Design the loose winding key for a clockwork toy tank, to be used by six-year-olds.

Datum: the outer face of the hull's side, and the axis of the winding post.
- The post is 2.5 mm square and ends 13 mm from the hull. Its last 1 mm is a cone, down to 1.4 mm across.
- It stands between the runs of a rubber track, whose upper run passes 4 mm above the axis, from 5 to 14 mm out.
- A guard lies 9.5 mm above the axis and reaches 16 mm out. Fingers need at least 8 mm beyond it.
- The key must not scrape the hull's paint, however hard it is pushed on.
- Twist: 0.45 N m, either way.
- Rounded to the touch, bright, and hard to lose in a box.
- 100,000 a year, and cheap.

One blank of 0.8 mm DC01 steel makes the whole key, folded round a square mandrel. It forms a channel 38 mm long. At one end its lips close over a 2.7 mm square socket, 9.5 mm long. At the other they open out as two round-ended wings, 32 mm across, each with a 6 mm eye.

The socket is 4.3 mm square outside with rounded corners, so it turns within 2.6 mm of the axis and clears the track. Behind it, a piece of one lip is folded inward and meets the post's end. That holds the mouth 2.7 mm off the hull, and puts the wings 10.7 mm beyond the guard.

The open channel is the weak section: 3 × 450/(8.2 × 0.8²) = 257 MPa in shear, too much for soft sheet. Case-hardening 0.15 mm deep carries it and keeps the socket's seam shut. Tumbling rounds the edges, and nickel makes it bright.

The model, in OpenSCAD:

```openscad
/* Key. A channel: its lips close the square socket at one end and open out as wings at the other.
One lip is folded inward behind the socket and meets the post's end: so the key stays 2.7 off the hull, and its wings 10.7 off the guard.
x runs outward along the post's axis from the socket's mouth, which is 2.7 from the hull's face; the wings lie on the +z side. */

$fn = 96;
eps = 0.01;

FOLD_R = 0.4;
SEAM = 0.1;  // half the width of the slit between the socket's lips
KEY_T = 0.8;
KEY_BORE = 2.7;
KEY_SOCKET = 9.5;
KEY_L = 38;
KEY_STOP_W = 3;
KEY_STOP_L = 3.2;
KEY_STOP_ANGLE = 135;
KEY_WING = 14;
KEY_SPAN = 32;
KEY_EYE = 6;

w = (KEY_BORE + KEY_T) / 2;
r = FOLD_R + KEY_T / 2;
root = w + r + KEY_T;
knee = [w, w - r + r * tan(KEY_STOP_ANGLE / 2)];
outer_r = FOLD_R + KEY_T;
lip = w - r;  // height at which the lips start to bend
outside = KEY_BORE + 2 * KEY_T;

function polar(centre, radius, angle) = centre + radius * [cos(angle), sin(angle)];

function arc(centre, radius, from, to) =
    let (n = ceil(abs(to - from) * $fn / 360))
    [for (i = [0:n]) polar(centre, radius, from + (to - from) * i / n)];

// Extrudes a profile drawn in y and z along x
module along_x(x, length) {
    translate([x, 0, 0]) rotate([90, 0, 90]) linear_extrude(length) children();
}

module rounded_square(size, radius) {
    offset(r = radius) square(size - 2 * radius, center = true);
}

// Square tube, slit along the socket and open on the +z side beyond it
module channel() {
    difference() {
        along_x(0, KEY_L) rounded_square(outside, outer_r);
        along_x(-eps, KEY_L + 2 * eps) rounded_square(KEY_BORE, FOLD_R);
        // seam
        translate([-eps, -SEAM, 0]) cube([KEY_SOCKET + 2 * eps, 2 * SEAM, outside]);
        // opening
        translate([KEY_SOCKET, -outside, lip])
            cube([KEY_L - KEY_SOCKET + eps, 2 * outside, outside]);
    }
}

// A lip bent outward, and the wing of the key from y = root outward
module wing() {
    bend = [w + r, lip];
    eye = [KEY_L - KEY_WING / 2, (KEY_SPAN - KEY_WING) / 2];

    along_x(KEY_L - KEY_WING, KEY_WING)
        polygon(concat(
            arc(bend, outer_r, 180, 90),
            [[root + eps, w + KEY_T / 2], [root + eps, w - KEY_T / 2]],
            arc(bend, FOLD_R, 90, 180),
            [[w + KEY_T / 2, lip - eps], [w - KEY_T / 2, lip - eps]]
        ));

    translate([0, 0, w - KEY_T / 2])
        linear_extrude(KEY_T)
            difference() {
                polygon(concat(
                    [[KEY_L - KEY_WING, root], [KEY_L, root]],
                    arc(eye, KEY_WING / 2, 0, 180)
                ));
                translate(eye) circle(d = KEY_EYE);
            }
}

// The lip folded inward as a stop
module stop() {
    fold = [w - r, lip];
    tip = polar(knee, KEY_STOP_L, 90 + KEY_STOP_ANGLE);

    along_x(KEY_SOCKET + KEY_T, KEY_STOP_W)
        polygon(concat(
            arc(fold, outer_r, 0, KEY_STOP_ANGLE),
            [polar(tip, KEY_T / 2, KEY_STOP_ANGLE), polar(tip, -KEY_T / 2, KEY_STOP_ANGLE)],
            arc(fold, FOLD_R, KEY_STOP_ANGLE, 0),
            [[w - KEY_T / 2, lip - eps], [w + KEY_T / 2, lip - eps]]
        ));
}

union() {
    channel();
    wing();
    mirror([0, 1, 0]) wing();
    stop();
}
```
